On the side of a robot's forearm, a pivot pin's head sits at the bottom of a round recess. Left open, the recess would fill with cement dust and bury the pin's screws.

- Recess: 64 mm diameter, with a 1 mm lead-in at its mouth. From the pin's head to the arm's painted face it is 12 mm deep.
- Pin head: 62 mm diameter and flat, with an M5 thread at its centre, 14 mm deep.
- The cover ends level with the arm's face, with nothing standing out.
- It comes off with one hex key when the pin is serviced.
- It carries no load but its own weight, and swings with the arm.
- It is painted like the arm. 200 a year.

The simplest cover is a solid disc that fills the recess: 63.7 mm in diameter and 12 mm thick. It rests flat on the pin's head, so its outer face comes level with the arm without any ledge or adjustment. The 0.15 mm of room at each side lets it go in by hand, yet leaves little way for dust.

Turned from 6061 bar it weighs about 100 g, a third of the same disc in steel. A hollow cup would save some grams and cost a second turning operation.

One countersunk M5 × 20 screw through the middle lies flush. It leaves 8 mm for the pin's thread, ample for a part that carries only itself. Both rims are chamfered 0.5 mm, so the disc enters easily, countersink outward, and the paint has no sharp edge to cover.

A disc with only the middle hole misses one need: with its screw out it still sits 12 mm deep in the recess, flush, and neither fingers nor a hex key can draw it. This one therefore has an M5 thread right through, 12 mm from its centre, which is inside the circle of the pin's screws. The disc's own screw, turned into that thread with the same key, pushes against the pin's head and lifts the disc about 4 mm, enough to grip. A dab of grease keeps dust out of the thread.

The part in CadQuery (millimetres):

```python
"""Tail plug."""

import cadquery as cq

LINK_GAP = 5
DRIVE_LANE = 20
EDGE_BREAK = 0.5
CLEAR = {3: 3.4, 4: 4.5, 5: 5.5, 6: 6.6, 8: 9, 10: 11, 12: 13.5, 16: 17.5, 20: 22}
COUNTERSINK = 2.24  # ISO 10642, times d
DRIVE_EYE = dict(lever=60, head=62)
PIN_HEAD_T = 8
FORE = dict(half=65)

TAIL_FACE = LINK_GAP - DRIVE_LANE

TAIL_PLUG = DRIVE_EYE["head"] + 1.7, FORE["half"] - TAIL_FACE - DRIVE_EYE["lever"] - PIN_HEAD_T
JACK_AT = (12, 0)  # a thread in which the plug's own screw pushes it off the pin's head, clear of the screws there


def pin_plug(d, t):
    return (
        cq.Workplane("XY")
        .circle(d / 2)
        .extrude(t)
        .edges("%CIRCLE")
        .chamfer(EDGE_BREAK)
        .faces(">Z")
        .workplane(origin=(0, 0, 0))
        .cskHole(CLEAR[5], COUNTERSINK * 5, 90)
        .pushPoints([JACK_AT])
        .hole(5)  # M5 right through, drawn at its outer diameter
    )


result = pin_plug(*TAIL_PLUG)
```
